Part of a three-jaw chuck, 1,000 a year.
- Job: turned by hand, it moves three jaws in or out together, and it must hold its setting when released.
- It runs on a hub 118.8 mm across, between a retaining plate 4 mm above the table and a roof 21.5 mm above it. The recess under the roof is 181 mm across.
- Jaw teeth: 8 mm apart, 4.2 mm thick at the middle and 2.2 mm at the ends, 19 mm wide, reaching down to 18.3 mm above the table. The jaws stand at 120°, their teeth shifted by a third of the spacing.
- Two steel levers are welded to the outside, 180 mm apart across the ring. One hand pushes 150 N on a lever, about 180 mm from the axis, while the other holds the table.
- Spatter and grit get in.

Three jaws that move together call for a flat spiral of 8 mm pitch. The blank is a ring cut from C45 plate and turned to 180 mm outside and 119 mm inside, 0.2 mm free on the hub.

Its body is 14 mm thick. The ridge on top is 3.5 mm wide and 3.3 mm high, and stops 0.2 mm below the roof. It makes three turns, from about 63 to 87 mm radius, and leaves grooves of 4.5 mm for the 4.2 mm teeth. The spiral is drawn as quarter circles, which any mill can follow.

At 76 mm radius it climbs only 1°, so friction holds the jaws. The hand gives 27 N m, roughly 0.7 kN at each jaw with friction of 0.15. If one tooth takes it all, its bowed flank bears only near the middle, 1.8 mm up the ridge, and the load spreads to some 5 mm at the root: 6 × 700 × 1.8 / (5 × 3.5²), or about 120 MPa. C45 yields at 300 MPa or more. Grit wears the flanks, so the spiral is to be induction-hardened after the levers are welded on.

The model, in CadQuery:

```python
"""Scroll."""

from math import cos, radians, sin, sqrt
import cadquery as cq

CHUCK_HUB = 119
RETAINER_T = 4
CHUCK_ROOF = 21.5
GUIDE_FLOOR = 18
SCROLL_D, SCROLL_PITCH, SCROLL_START, SCROLL_TURNS, RIDGE_W, RIDGE_TOP = 180, 8, 64, 3, 3.5, CHUCK_ROOF - 0.2


def polar(r, angle):
    return r * cos(radians(angle)), r * sin(radians(angle))


def spiral(quarter, offset=0):
    """Start, middle and end of one quarter turn of the scroll's ridge: the involute of a square."""
    cx, cy = polar(SCROLL_PITCH / 8 * sqrt(2), 135 + 90 * quarter)
    radius = SCROLL_START + quarter * SCROLL_PITCH / 4 + offset
    points = [polar(radius, 90 * quarter + a) for a in (0, 45, 90)]
    return [(cx + x, cy + y) for x, y in points]


def scroll_ridge():
    last = 4 * SCROLL_TURNS - 1
    ridge = cq.Workplane("XY", origin=(0, 0, GUIDE_FLOOR)).moveTo(*spiral(0, RIDGE_W / 2)[0])
    for quarter in range(last + 1):
        _, middle, end = spiral(quarter, RIDGE_W / 2)
        ridge = ridge.threePointArc(middle, end)
    x, y = spiral(last)[2]
    ridge = ridge.threePointArc((x, y + RIDGE_W / 2), spiral(last, -RIDGE_W / 2)[2])
    for quarter in reversed(range(last + 1)):
        start, middle, _ = spiral(quarter, -RIDGE_W / 2)
        ridge = ridge.threePointArc(middle, start)
    x, y = spiral(0)[0]
    ridge = ridge.threePointArc((x, y - RIDGE_W / 2), spiral(0, RIDGE_W / 2)[0])
    return ridge.close().extrude(RIDGE_TOP - GUIDE_FLOOR)


scroll = (
    cq.Workplane("XY", origin=(0, 0, RETAINER_T))
    .circle(SCROLL_D / 2)
    .circle(CHUCK_HUB / 2)
    .extrude(GUIDE_FLOOR - RETAINER_T)
    .union(scroll_ridge())
)

result = scroll
```
